A swinging arm on the side of an oven's cabinet draws the door shut. I need the bracket that it pivots on.

Datum: the cabinet's side face, midway between two M5 screws that stand 20 mm apart, one above the other. Forward is toward the door.

- Pivot: an upright 3 mm pin, 15 mm forward and 9.25 mm off the face, with 40 mm between its heads.
- Arm: 36.6 mm wide at the pivot, with 0.2 mm play at each end. Its underside there is curled to a radius of 2.8 mm. From 22 to 61 mm forward it has two lips facing the cabinet, 12 to 17.5 mm above and below the middle.
- Motion: the arm swings 171°, from lying forward to folded back. Lying forward, its lips must rest 6.5 mm off the face. If it could swing further in, the closing door would strike it.
- Load: the latched arm pulls forward with 60 N.

It is worked by hand and wiped with alcohol. We make 600 a year.

The bracket has to hold a pivot off the cabinet's side, take a 60 N pull, and stop the arm before it drops into the door's path. One folded piece of 1.5 mm stainless 304 does all three. It is laser-cut, and bare steel suits a part that is handled and wiped.

Two cheeks, 40 mm apart outside, leave 37 mm for the arm's 36.6 mm. They rise to 13.85 mm, which leaves 3 mm of steel round the 3.1 mm pivot holes. Each hole bears 30 / (3 × 1.5) = 7 MPa. Behind the pivot the cheeks drop to rims 7 mm high, which stiffen the floor beside the screws.

The floor runs on past the pivot and turns up into a tab, 6.5 mm high, where the arm's lips land. At 30 mm wide it catches 3 mm of each lip.

This front end also steadies the bracket. The pull tips it with 60 × 9.25 = 555 N mm, and over the 25 mm from the screws to the start of the tab's bend that is only 22 N on the two screws.

The part in CadQuery (millimetres):

```python
"""Latch base.

The origin is on the cabinet's side face, 45 mm forward of the middle between the screws; x points forward, y down and z off the face.
"""

import cadquery as cq

SIDES = (-1, 1)
CLEAR = {3: 3.4, 4: 4.5, 5: 5.5, 6: 6.6}  # clearance holes
CORNER = 2
LATCH_T = 1.5
SLEEVE_T = 1.2
HOOK_T = 1.2
LATCH_PLAY, DISC_PLAY = 0.2, 0.05
KEEPER_RISE = 2.5
HOOK_Z = KEEPER_RISE + 4.5 * HOOK_T  # underside of the hook that slides in the arm
DISC_Z = HOOK_Z + HOOK_T + LATCH_PLAY
SLEEVE_LOW, SLEEVE_TOP = HOOK_Z - LATCH_PLAY - SLEEVE_T, DISC_Z + LATCH_T + DISC_PLAY + SLEEVE_T
LATCH_BASE_W, LATCH_BASE_END, LATCH_BASE_RIM, CHEEK_FOOT = 40, -56, 7, -40
LATCH_STOP_X, LATCH_STOP_W = -17, 30  # a tab under the arm keeps the open latch out of the door's way
PIVOT_D, PIVOT_X, CHEEK_R = 3, -30, 4.6
PIVOT_Z = SLEEVE_TOP - SLEEVE_T - (PIVOT_D + LATCH_PLAY) / 2
LATCH_SCREWS = [(-45, s * 10) for s in SIDES]

half, front, top = LATCH_BASE_W / 2, PIVOT_X + CHEEK_R, PIVOT_Z + CHEEK_R
inner = half - LATCH_T

# U-shaped sheet, bent to an inside radius of one thickness
channel = (
    cq.Workplane("YZ", origin=(LATCH_BASE_END, 0, 0))
    .polyline([
        (-half, top), (-half, 0), (half, 0), (half, top),
        (inner, top), (inner, LATCH_T), (-inner, LATCH_T), (-inner, top),
    ])
    .close()
    .extrude(front - LATCH_BASE_END)
    .edges("|X").edges("<<Z[-2]").fillet(LATCH_T)
    .edges("|X").edges("<Z").fillet(2 * LATCH_T)
)

# side view of the cheeks
cheek = (
    cq.Workplane("XZ")
    .polyline([
        (LATCH_BASE_END, 0), (front, 0), (front, top), (PIVOT_X - CHEEK_R, top),
        (CHEEK_FOOT, LATCH_BASE_RIM), (LATCH_BASE_END, LATCH_BASE_RIM),
    ])
    .close()
    .extrude(half, both=True)
    .edges("|Y").edges(">Z").fillet(2 * CORNER)
    .edges("|Y").edges("<X").edges(">Z").fillet(CORNER)
)

# stop tab, bent up at its end
stop = (
    cq.Workplane("XZ")
    .polyline([
        (PIVOT_X, 0), (LATCH_STOP_X, 0), (LATCH_STOP_X, SLEEVE_LOW),
        (LATCH_STOP_X - LATCH_T, SLEEVE_LOW), (LATCH_STOP_X - LATCH_T, LATCH_T), (PIVOT_X, LATCH_T),
    ])
    .close()
    .extrude(LATCH_STOP_W / 2, both=True)
    .edges("|Y").edges(">>X[-2] and <<Z[-2]").fillet(LATCH_T)
    .edges("|Y").edges(">X and <Z").fillet(2 * LATCH_T)
)

pivot = (
    cq.Workplane("XZ")
    .center(PIVOT_X, PIVOT_Z)
    .circle((PIVOT_D + LATCH_PLAY / 2) / 2)
    .extrude(half, both=True)
)
screws = cq.Workplane("XY").pushPoints(LATCH_SCREWS).circle(CLEAR[5] / 2).extrude(LATCH_T)

result = channel.intersect(cheek).union(stop).cut(pivot).cut(screws)
```
